Four of these carry the motors of a quadcopter, 2,000 a year, and each must let its motor rise no more than 5 mm under 12 N, even when damp. Distances are from the hub centre, along and across the arm. A top plate takes M2.5 screws at (55, ±12) and (37, ±8.5); a bottom plate 35 mm below it takes them at (55, ±12) and has 2.1 mm locating holes at (50.6, ±8.6). The motor, 28 mm across, stands at 350 on four M3 screws, on a cross of 16 and 19 mm turned 45 degrees, and its three leads go down beside it; its shaft end and a 7 mm clip on it reach up to 2.4 mm below its base. A lamp board screws on below the motor at ±12 across, with 2.2 mm thread-forming screws. A bonded carbon tube, 7 × 7 and 260 long, starts at 59 and takes most of the bending. A speed controller 42 × 22 × 6 sticks underneath at 126, and its supply leads come out between the feet.

Stiffness comes from the carbon tube, so the moulding has to hold the tube and give every neighbour its seat. I choose PA6-GF30, injection moulded in a plain two-plate tool parted half way down the beam.

The tube's channel is cored from below under the root's 2.6 mm deck, and from above beyond 93 mm. The two cores meet on a slant, so no slide is needed and the deck under the top plate stays closed. Outboard the beam is 8 mm deep and 24 wide at its waist, with side walls of about 2.4 mm joined to the spine by ribs of 1.3 to 2.1 mm. That saves mass and avoids thick sections that sink.

Two posts reach down to the bottom plate, braced by side gussets, with room for the leads between them. Six 3.5 mm holes take heat-set brass inserts, since screws will be undone for repairs. Pegs beside the posts locate the arm. The motor pad has a 3.5 mm deck and a 10 mm hole for the leads.

The part in CadQuery (millimetres):

```python
"""Arm."""

import math
import cadquery as cq

MOTOR_R = 350  # hub centre to each motor
POST_H = 35  # between the plates
OUTER_SCREW = (55, 12)  # along and across an arm
INNER_SCREW = (37, 8.5)
PEG, PEG_HOLE, PEG_PLAY, PEG_L, PEG_RIB = (50.6, 8.6), 2.1, 0.1, 1.4, 2.5  # two pegs locate each arm on the bottom plate
DRAFT = 1
ROOT_X, ROOT_W = 32, 25
ARM_W, ARM_W_X = 36, 62  # full width, and where it is reached
SHOULDER_X, SHOULDER_L, WAIST_X, WAIST_W = 91, 3, 235, 24
FLARE_R = 45
ARM_DEPTH, ARM_DROP, ARM_EDGE_R, ARM_HEM_R = 11, 3, 1.8, 1.2  # the top falls by ARM_DROP toward the motor
ARM_PARTING = -ARM_DEPTH / 2
ARM_WALL, ARM_DECK, ARM_RIB = 2.4, 2.6, 1.8
GUSSET_X, GUSSET_KNEE = 115, (68, -21)
FOOT_L, FOOT_LEAN = 9, 4
POST_D, BOSS_D, BOSS_H = 8.4, 7.6, 8
INSERT_D = 3.5
INSERT_HOLE_L = 6
POST_CORE_D, POST_CORE_L = 3, 16
SPINE_W = 11
LATTICE_X, RIB_X, RIB_PITCH, RIB_COUNT, RIB_LEAN = 83, 102, 16.5, 14, 3  # first window, first rib
SPAR = 7
SPAR_X = 59
SPAR_L = 260
SPAR_FLOOR = 1
SPAR_PLAY = 0.25
CHANNEL_X, CHANNEL_SLANT = 93, 15  # the spar's channel is open upward from here on; before that it runs under the root's deck
PAD_D, PAD_DECK = 62, 3.5
PAD_SLOT_R, PAD_SLOT_W, PAD_SLOT_FROM, PAD_SLOT_ARC = 21, 7, 38, 52
PAD_HOLE_X, PAD_HOLE_D, PAD_RELIEF_D = -18, 10, 9
SPARE_HOLE_R, SPARE_HOLE_D = 16.5, 3  # only the two holes on the hub's side of a 33 mm cross mount's four
PILOT_D = 1.7
ESC_RIBS = (1, 2)  # the ribs that the speed controller is stuck to
LAMP_DROP = 9
LAMP_SCREW_R = 12
LAMP_BOSS_D = 5
MOUNT_CROSS, MOUNT_TURN = (16, 19), 45  # four M3 on the usual cross of 22 mm stators
MOUNT_HOLE = 3.4
LEAD_IN = 0.3


def polar(radius, angle):
    return radius * math.cos(math.radians(angle)), radius * math.sin(math.radians(angle))


MOUNT_HOLES = [polar(MOUNT_CROSS[k % 2] / 2, MOUNT_TURN + 90 * k) for k in range(4)]


def lean(height, angle=DRAFT):
    return height * math.tan(math.radians(angle))


def outline(arcs, inset=0, z=0):
    """The closed clockwise line through arcs, moved inward by inset.

    An arc is its centre, its radius (negative if hollow) and the angles of its first and last outward normals.
    """

    def at(arc, share):
        (x, y), radius, start, end = arc
        dx, dy = polar(radius - inset, start + share * (end - start))
        return x + dx, y + dy

    here = at(arcs[0], 0)
    path = cq.Workplane("XY", origin=(0, 0, z)).moveTo(*here)
    for arc in arcs:
        if math.dist(here, at(arc, 0)) > 1e-6:
            path = path.lineTo(*at(arc, 0))
        here = at(arc, 1)
        path = path.threePointArc(at(arc, 0.5), here)
    return path.close().val()


def corner(before, tip, after, radius):
    """The arc that rounds a corner of a clockwise line."""
    start = math.degrees(math.atan2(tip[1] - before[1], tip[0] - before[0])) + 90
    end = math.degrees(math.atan2(after[1] - tip[1], after[0] - tip[0])) + 90
    dx, dy = polar(radius / math.cos(math.radians(start - end) / 2), (start + end) / 2)
    return (tip[0] - dx, tip[1] - dy), radius, start, end


def drafted(arcs, z0, z1, inset=0, angle=DRAFT):
    """The outline laid at z0 and drawn up or down to z1, narrowing by the draft."""
    ends = [outline(arcs, inset, z0), outline(arcs, inset + lean(abs(z1 - z0), angle), z1)]
    return cq.Workplane(obj=cq.Solid.makeLoft(ends, True))


def block(x0, x1, y0, y1, z0, z1):
    """The rectangle laid at z0 and extruded up or down to z1, narrowing by the draft."""
    middle = ((x0 + x1) / 2, (y0 + y1) / 2, z0)
    return cq.Workplane("XY", origin=middle).rect(x1 - x0, y1 - y0).extrude(z1 - z0, taper=DRAFT)


def cones(points, z0, z1, r0, r1):
    """Upright cones from z0 up to z1."""
    cone = cq.Solid.makeCone(r0, r1, z1 - z0)
    return cq.Workplane("XY", origin=(0, 0, z0)).pushPoints(points).eachpoint(lambda loc: cone.moved(loc), True)


FLARE_X = MOTOR_R - math.sqrt((PAD_D / 2 + FLARE_R) ** 2 - (WAIST_W / 2 + FLARE_R) ** 2)


def arc_radius(length, rise):
    """Of an arc that starts level and rises by rise over length."""
    return (length ** 2 + rise ** 2) / (2 * rise)


def sag(run, length, rise):
    """How far that arc has risen after run."""
    r = arc_radius(length, rise)
    return r - math.sqrt(r * r - run * run)


def arm_half(x):
    """Half the beam's width at x."""
    if x > FLARE_X:
        return WAIST_W / 2 + sag(x - FLARE_X, FLARE_R, FLARE_R)
    return WAIST_W / 2 + sag(min(max(WAIST_X - x, 0), WAIST_X - SHOULDER_X), WAIST_X - SHOULDER_X, (ARM_W - WAIST_W) / 2)


def arm_plan():
    shoulder = (SHOULDER_X + SHOULDER_L, arm_half(SHOULDER_X + SHOULDER_L))
    taper = arc_radius(WAIST_X - SHOULDER_X, (ARM_W - WAIST_W) / 2)
    way = math.asin((WAIST_X - shoulder[0]) / taper)
    turn = (ARM_W / 2 - shoulder[1]) / (1 - math.cos(way))
    level = 90 - math.degrees(way)
    onto_pad = math.degrees(math.atan2(WAIST_W / 2 + FLARE_R, FLARE_X - MOTOR_R))
    half = [
        corner((ROOT_X, 0), (ROOT_X, ROOT_W / 2), (ARM_W_X, ARM_W / 2), 4),
        corner((ROOT_X, ROOT_W / 2), (ARM_W_X, ARM_W / 2), (SHOULDER_X, ARM_W / 2), 20),
        ((shoulder[0] - turn * math.sin(way), ARM_W / 2 - turn), turn, 90, level),
        ((WAIST_X, WAIST_W / 2 + taper), -taper, level, 90),
        ((FLARE_X, WAIST_W / 2 + FLARE_R), -FLARE_R, 90, onto_pad),
    ]
    pad = ((MOTOR_R, 0), PAD_D / 2, onto_pad, -onto_pad)
    return half + [pad] + [((x, -y), r, -end, -start) for (x, y), r, start, end in reversed(half)]


def arm_side():
    middle = ((SHOULDER_X + WAIST_X) / 2, -ARM_DROP / 2)
    heel, toe, tip = OUTER_SCREW[0] - FOOT_L / 2, OUTER_SCREW[0] + FOOT_L / 2, MOTOR_R + PAD_D
    return (
        cq.Workplane("XZ")
        .moveTo(toe, -POST_H)
        .lineTo(heel, -POST_H)
        .lineTo(heel - FOOT_LEAN, -ARM_DEPTH)
        .lineTo(0, -ARM_DEPTH)
        .lineTo(0, 0)
        .lineTo(SHOULDER_X, 0)
        .tangentArcPoint(middle, relative=False)
        .tangentArcPoint((WAIST_X, -ARM_DROP), relative=False)
        .lineTo(tip, -ARM_DROP)
        .lineTo(tip, -ARM_DEPTH)
        .lineTo(GUSSET_X, -ARM_DEPTH)
        .tangentArcPoint(GUSSET_KNEE, relative=False)
        .tangentArcPoint((toe, -POST_H), relative=False)
        .close()
        .extrude(PAD_D, both=True)
    )


def arm_windows(z):
    """The lattice between spine and side walls, and the openings of the motor pad, on one side and from z to the parting."""
    ribs = [(LATTICE_X - ARM_RIB / 2, 0)] + [(RIB_X + k * RIB_PITCH, 0 if k in (*ESC_RIBS, RIB_COUNT - 1) else RIB_LEAN * (-1) ** k) for k in range(RIB_COUNT)]
    windows = cq.Sketch()
    for (x0, lean0), (x1, lean1) in zip(ribs, ribs[1:]):
        a, b = x0 + math.hypot(ARM_RIB, lean0 / 2) / 2, x1 - math.hypot(ARM_RIB, lean1 / 2) / 2
        wall = ARM_WALL + (lean(POST_H) if a < GUSSET_X else 0)  # the gussets' draft thickens the walls above them
        points = [(a - lean0, SPINE_W / 2), (b - lean1, SPINE_W / 2), (b + lean1, arm_half(b + lean1) - wall), (a + lean0, arm_half(a + lean0) - wall)]
        windows = windows.polygon(points + points[:1])
    windows = windows.vertices().fillet(0.8)
    lattice = cq.Workplane("XY", origin=(0, 0, z)).placeSketch(windows).extrude(ARM_PARTING - z, taper=DRAFT)

    start, end = PAD_SLOT_FROM, PAD_SLOT_FROM + PAD_SLOT_ARC
    (x0, y0), (x1, y1) = polar(PAD_SLOT_R, start), polar(PAD_SLOT_R, end)
    slot = [
        ((MOTOR_R, 0), PAD_SLOT_R + PAD_SLOT_W / 2, end, start),
        ((MOTOR_R + x0, y0), PAD_SLOT_W / 2, start, start - 180),
        ((MOTOR_R, 0), PAD_SLOT_W / 2 - PAD_SLOT_R, start - 180, end - 180),
        ((MOTOR_R + x1, y1), PAD_SLOT_W / 2, end - 180, end - 360),
    ]
    return lattice.union(drafted(slot, z, ARM_PARTING))


def root_pockets():
    """The root is cored from below, between two ribs that continue the spine and one that ties the posts."""
    z0, z1 = -ARM_DEPTH, -ARM_DECK
    pockets = block(0, OUTER_SCREW[0] - ARM_RIB / 2, -PAD_D, PAD_D, z0, z1)
    for y0, y1 in ((-PAD_D, -SPINE_W / 2), (SPINE_W / 2, PAD_D)):
        pockets = pockets.union(block(OUTER_SCREW[0] + ARM_RIB / 2, LATTICE_X - ARM_RIB, y0, y1, z0, z1))
    return drafted(arm_plan(), z0, z1, ARM_WALL + lean(POST_H - ARM_DEPTH)).intersect(pockets)


def spar_channel():
    """Its two lengths, which meet on a slanted face: one is cored from below as far as the posts, the other from above as far as the pad."""
    start, end = OUTER_SCREW[0] + ARM_RIB / 2, SPAR_X + SPAR_L + 0.5
    slant = lean(POST_H, CHANNEL_SLANT)
    lengths = []
    for mouth, floor, reach in ((-ARM_DEPTH, -ARM_DECK, 0), (0, SPAR_FLOOR - ARM_DEPTH, MOTOR_R)):
        flare = lean(abs(mouth - floor))
        half = (SPAR + SPAR_PLAY) / 2 + flare
        keep = (
            cq.Workplane("XZ")
            .polyline([(CHANNEL_X - slant, POST_H), (CHANNEL_X + slant, -POST_H), (reach, -POST_H), (reach, POST_H)])
            .close()
            .extrude(2 * SPAR, both=True)
        )
        lengths.append(block(start, end + flare, -half, half, mouth, floor).intersect(keep))
    return lengths


def pad_pocket():
    z0, z1 = -ARM_DEPTH, -ARM_DROP - PAD_DECK
    flare = lean(z1 - z0)
    half = SPINE_W / 2 + flare
    return (
        drafted(arm_plan(), z0, z1, ARM_WALL)
        .intersect(block(RIB_X + (RIB_COUNT - 1) * RIB_PITCH + ARM_RIB / 2, MOTOR_R + PAD_D, -PAD_D, PAD_D, z0, z1))
        .cut(block(MOTOR_R - PAD_D, SPAR_X + SPAR_L + ARM_WALL + flare, -half, half, z1, z0))
    )


def on_deck_rim(e):
    """Whether the edge runs around the top, not across it."""
    across = e.geomType() == "LINE" and abs(e.Center().y) < 0.01 and e.Center().x > ROOT_X + 1
    return e.BoundingBox().zmin > -ARM_DROP - 0.01 and not across


def on_keel_rim(e):
    """Whether the edge runs along the underside or a gusset, from the foot to the motor."""
    c = e.Center()
    below = c.x > OUTER_SCREW[0] + FOOT_L / 2 and c.z < -ARM_DEPTH + 0.01
    return below and (abs(e.tangentAt(0.5).x) > 0.01 or c.x > MOTOR_R)


def on_insert_rim(e):
    """Whether the edge is the mouth of an insert's seat."""
    z = e.Center().z
    return abs(e.radius() - INSERT_D / 2) < 1e-4 and min(abs(z), abs(z + POST_H)) < 1e-4


def make_arm():
    plan = arm_plan()
    posts = [(OUTER_SCREW[0], way * OUTER_SCREW[1]) for way in (-1, 1)]
    pegs = [(PEG[0], way * PEG[1]) for way in (-1, 1)]
    bosses = [(INNER_SCREW[0], way * INNER_SCREW[1]) for way in (-1, 1)]
    lamp_screws = [(MOTOR_R, way * LAMP_SCREW_R) for way in (-1, 1)]

    # beam, drafted both ways from the parting
    arm = drafted(plan, ARM_PARTING, 1).union(drafted(plan, ARM_PARTING, -POST_H - 1)).intersect(arm_side())
    arm = arm.edges().filter(on_deck_rim).fillet(ARM_EDGE_R)
    arm = arm.edges().filter(on_keel_rim).fillet(ARM_HEM_R)

    # hollow root between the two gussets, and the underside of the pad
    vault = drafted(plan, -POST_H, -ARM_DEPTH, ARM_WALL).intersect(block(0, GUSSET_X + 1, -PAD_D, PAD_D, -POST_H, -ARM_DEPTH))
    arm = arm.cut(vault).cut(root_pockets()).cut(pad_pocket())

    # posts and bosses
    arm = arm.union(cones(posts, -POST_H, -ARM_DECK, POST_D / 2 - lean(POST_H, DRAFT / 2 + 0.1), POST_D / 2))
    arm = arm.union(cones(bosses, -BOSS_H, -ARM_DECK, BOSS_D / 2 - lean(BOSS_H), BOSS_D / 2))
    arm = arm.union(cones(lamp_screws, -LAMP_DROP, -ARM_DROP - PAD_DECK, LAMP_BOSS_D / 2, LAMP_BOSS_D / 2 + lean(PAD_DECK)))

    # a rib on each post carries a locating peg
    for post, peg in zip(posts, pegs):
        way = math.degrees(math.atan2(post[1] - peg[1], post[0] - peg[0]))
        rib = [(post, PEG_RIB / 2, way + 90, way - 90), (peg, PEG_RIB / 2, way - 90, way - 270)]
        arm = arm.union(drafted(rib, -POST_H, -ARM_DECK, angle=-DRAFT / 2))
    arm = arm.union(
        cq.Workplane("XY", origin=(0, 0, -POST_H))
        .pushPoints(pegs)
        .circle((PEG_HOLE - PEG_PLAY) / 2)
        .extrude(-PEG_L)
        .faces("<Z")
        .edges()
        .chamfer(LEAD_IN)
    )

    # lattice and pad slots
    for z in (0, -ARM_DEPTH):
        windows = arm_windows(z)
        arm = arm.cut(windows).cut(windows.mirror("XZ"))

    # channel for the spar
    for length in spar_channel():
        arm = arm.cut(length)

    # insert seats; the posts are cored from both ends
    core_r = POST_CORE_D / 2
    arm = arm.cut(cq.Workplane("XY").pushPoints(posts + bosses).circle(INSERT_D / 2).extrude(-INSERT_HOLE_L))
    arm = arm.cut(cq.Workplane("XY", origin=(0, 0, -POST_H)).pushPoints(posts).circle(INSERT_D / 2).extrude(INSERT_HOLE_L))
    arm = arm.cut(cones(posts, -POST_CORE_L, 0, core_r - lean(POST_CORE_L), core_r))
    arm = arm.cut(cones(posts, -POST_H, POST_CORE_L - POST_H, core_r, core_r - lean(POST_CORE_L)))
    arm = arm.edges("%CIRCLE").filter(on_insert_rim).chamfer(LEAD_IN)

    # motor and lamp holes
    motor = cq.Workplane("XY", origin=(MOTOR_R, 0, 0))
    arm = arm.copyWorkplane(motor).pushPoints(MOUNT_HOLES).hole(MOUNT_HOLE)
    arm = arm.copyWorkplane(motor).polarArray(SPARE_HOLE_R, 180 - MOUNT_TURN, 90, 2, fill=False).hole(SPARE_HOLE_D)
    for x, d in ((0, PAD_RELIEF_D), (PAD_HOLE_X, PAD_HOLE_D)):
        arm = arm.cut(cones([(MOTOR_R + x, 0)], ARM_PARTING, -ARM_DROP, d / 2, d / 2 + lean(PAD_DECK)))
        arm = arm.cut(cq.Workplane("XY", origin=(MOTOR_R + x, 0, -ARM_DROP)).circle(d / 2).extrude(-PAD_DECK))
    return arm.copyWorkplane(cq.Workplane("XY")).pushPoints(lamp_screws).hole(PILOT_D)


result = make_arm()
```
